- Wall between the RF shield round a plasma barrel and the closed box of its tuner. It must conduct to both.
- Datum: x from the middle, y backwards from the wall, z up from the deck.
- Deck: painted steel, with lands kept free of paint at the wall's screws; M4 screws from above at x ±110, y 16.
- Hood over the barrel: 360.5 wide inside, underside at z 343.5; M4 screws from above at x ±110, y −24.
- Tuner box behind: 317 wide inside; its lips are screwed on from the rear, M4, at x ±170, z 65 and 245.
- A live conductor passes through in two strips 12 wide and 1 thick, at x ±137, z 202. Behind the wall a cross strip of the same section joins them, its middle at y 12. Keep 10 mm or more from the whole conductor.
- A 6.35 mm gas tube passes at x 0, z 320.
- Cooling air, about 24 L/s, flows through to the box.
- 100 a year, indoors.

Deck and hood are screwed from above, so the wall needs a flange at each end. I fold it as a Z from 1.5 mm 5052 aluminium: the foot points back and the head forward under the hood. Left bare, the aluminium makes contact at the deck, the hood and the box's lips.

One opening serves conductor and air; with one for each strip, the wall between them would stand only 5 mm from the cross strip. At 310 × 30, centred near z 202, it leaves 12 mm beside the strips and 14 above them. Its area of 9,300 mm² passes 24 L/s at 2.6 m/s, and it stays inside the box's 317 mm, so nothing leaks round it.

The wall is 358 wide, which lets the hood, 360.5 inside, go over it. The gas tube has a 12 mm hole. The head and the four places for the box's lips get clinch nuts in 5.4 mm holes, because their screws come from the far side; the foot has plain 4.5 mm holes. All are laser-cut before the two bends.

The part in FreeCAD (millimetres):

```python
"""Baffle."""

import FreeCAD as App
import Part
from FreeCAD import Vector

M4_CLEAR = 4.5
M4_CLINCH = 5.4
DECK_Z = 375
DOOR_Z = 560
AXIS_Z = DOOR_Z
HEADER_R = 135
SHELL_T = 1.5
POST_H = 30
LINK_Z = AXIS_Z + POST_H / 2 + SHELL_T
HOOD_Z = 720
BAFFLE_Y, BAFFLE_W, BAFFLE_SCREW_X, BAFFLE_FOOT_Y, BAFFLE_HEAD_Y = 352, 358, (-110, 110), 368, 328
BOX_X = 160
BOX_LIP_SCREWS = [(x, z) for x in (-170, 170) for z in (440, 620)]


def near(shape, y, z):
    point = Vector(0, y, z)
    return min(shape.Edges, key=lambda e: e.CenterOfMass.distanceToPoint(point))


t, top = SHELL_T / 2, HOOD_Z - SHELL_T - DECK_Z
foot, head = BAFFLE_FOOT_Y - BAFFLE_Y, BAFFLE_HEAD_Y - BAFFLE_Y

# Sheet folded on an inside radius of its own thickness
profile = [
    (foot + 8, 0), (-t, 0), (-t, top - SHELL_T), (head - 8, top - SHELL_T),
    (head - 8, top), (t, top), (t, SHELL_T), (foot + 8, SHELL_T),
]
points = [Vector(-BAFFLE_W / 2, y, z) for y, z in profile]
baffle = Part.Face(Part.makePolygon(points + points[:1])).extrude(Vector(BAFFLE_W, 0, 0))
baffle = baffle.makeFillet(2 * SHELL_T, [near(baffle, -t, 0), near(baffle, t, top)])
baffle = baffle.makeFillet(
    SHELL_T, [near(baffle, t, SHELL_T), near(baffle, -t, top - SHELL_T)]
)

foot_holes = [
    Part.makeCylinder(M4_CLEAR / 2, 4 * SHELL_T, Vector(x, foot, -2 * SHELL_T))
    for x in BAFFLE_SCREW_X
]
head_holes = [
    Part.makeCylinder(M4_CLINCH / 2, 4 * SHELL_T, Vector(x, head, top - 2 * SHELL_T))
    for x in BAFFLE_SCREW_X
]
lip_holes = [
    Part.makeCylinder(M4_CLINCH / 2, 10, Vector(x, -5, z - DECK_Z), Vector(0, 1, 0))
    for x, z in BOX_LIP_SCREWS
]
header_hole = Part.makeCylinder(
    12 / 2, 10, Vector(0, -5, AXIS_Z + HEADER_R - DECK_Z), Vector(0, 1, 0)
)
# for the RF link and the cooling air
link_w = 2 * BOX_X - 10
link_opening = Part.makeBox(link_w, 10, 30, Vector(-link_w / 2, -5, LINK_Z - DECK_Z - 15))
link_opening = link_opening.makeFillet(
    5, [e for e in link_opening.Edges if e.BoundBox.YLength > 5]
)

result = baffle.cut(foot_holes + head_holes + lip_holes + [header_hole, link_opening])
if len(result.Solids) == 1:
    result = result.Solids[0]
Part.show(result)
```
